We need the keys for a camera head's control panel: four directions, OK and cancel. The panel's outer face is zero. Its wall is 2 mm thick, and a circuit board lies behind it at 8 mm depth.

Six switches, 1.5 mm high, stand on the board. Four are 8.5 mm from the origin, to the right, top, left and bottom. Two are at (−30, 7) and (−48, 7).

The panel has four openings that form a ring from 4.2 to 12.8 mm radius, with 2 mm bars between them, and two round openings of 10.6 mm. Slanting posts that carry the board stand at (21, 0) and (−39, −8), and keep within 2.3 mm of these points sideways and 7 mm up and down.

Crews press the keys with cold fingers, in sun and dust, and should feel each switch click. Nothing may fall out when the panel is opened from behind for repair. 3,000 sets a year.

Six loose keys would need guides and could fall out, so I join them in one silicone mat. Silicone stays soft in the cold and stands sunlight, and it's pressed in a simple shut mould.

The mat fills the 6 mm between wall and board. A rim 1.3 mm thick runs round it, so the board traps it without glue and dust has no straight way in. Inside the rim, a 0.4 mm web behind the wall carries the keys and must flex when one is pressed. Beside the round keys it is only 0.9 mm wide. If it were 1 mm thick, to push the end key 0.45 mm, through its gap and the switch's travel, would take about 5 N on top of the switch's own force, and that would drown the click. At 0.4 mm it takes about 1 N.

Each key leaves 0.3 mm to its opening and stands 3.5 mm above the panel, with a 0.6 mm radius on its top edge, so a finger finds it without looking. Under each one a 3 mm plunger stops 0.2 mm above its switch. The keys rest free, and with the thin web the click comes through with little lost travel.

The outline is a 30 mm disc joined to a 14.4 mm wide bar. It clears both posts, by about 0.8 mm at the closest.

The model, in CadQuery:

```python
"""Keypad."""

import cadquery as cq

CONSOLE_WALL = 2
CROSS_R = (4.5, 12.5)
CROSS_KEY_R = 8.5
BUTTON_D = 10
KEY_RISE = 3.5
KEY_BOARD_Z = -8
BUTTONS = [(-30, 7), (-48, 7)]
KEYS = [(CROSS_KEY_R, 0), (0, CROSS_KEY_R), (-CROSS_KEY_R, 0), (0, -CROSS_KEY_R), *BUTTONS]


def key_shapes(z0, z1):
    """Four direction keys in a ring, cancel and OK."""
    height = z1 - z0
    cross = (
        cq.Workplane("XY", origin=(0, 0, z0))
        .circle(CROSS_R[1])
        .circle(CROSS_R[0])
        .extrude(height)
        .rotate((0, 0, 0), (0, 0, 1), 45)
    )
    for angle in (45, 135):
        cross = cross.cut(cq.Workplane("XY").box(40, 2.6, 40).rotate((0, 0, 0), (0, 0, 1), angle))
    cross = cross.edges("|Z").fillet(0.8)
    buttons = cq.Workplane("XY", origin=(0, 0, z0)).pushPoints(BUTTONS).circle(BUTTON_D / 2).extrude(height)
    return cross.union(buttons)


def mat_outline(z0, z1, inset=0):
    (xa, y), xb = BUTTONS[1], -6
    width = BUTTON_D + 4.4 - 2 * inset
    plane = cq.Workplane("XY", origin=(0, 0, z0))
    disc = plane.circle(CROSS_R[1] + 2.5 - inset).extrude(z1 - z0)
    slot = plane.center((xa + xb) / 2, y).slot2D(xb - xa + width, width).extrude(z1 - z0)
    return disc.union(slot)


web = -CONSOLE_WALL - 0.4  # thin, to flex in the 0.9 beside the round keys
plungers = (
    cq.Workplane("XY", origin=(0, 0, KEY_BOARD_Z + 1.7))
    .pushPoints(KEYS)
    .circle(3 / 2)
    .extrude(web - (KEY_BOARD_Z + 1.7))
)

result = (
    mat_outline(KEY_BOARD_Z, -CONSOLE_WALL)
    .cut(mat_outline(KEY_BOARD_Z, web, 1.3))
    .union(key_shapes(-CONSOLE_WALL, KEY_RISE))
    .faces(">Z")
    .edges()
    .fillet(0.6)
    .union(plungers)  # plungers over the switches
)
```
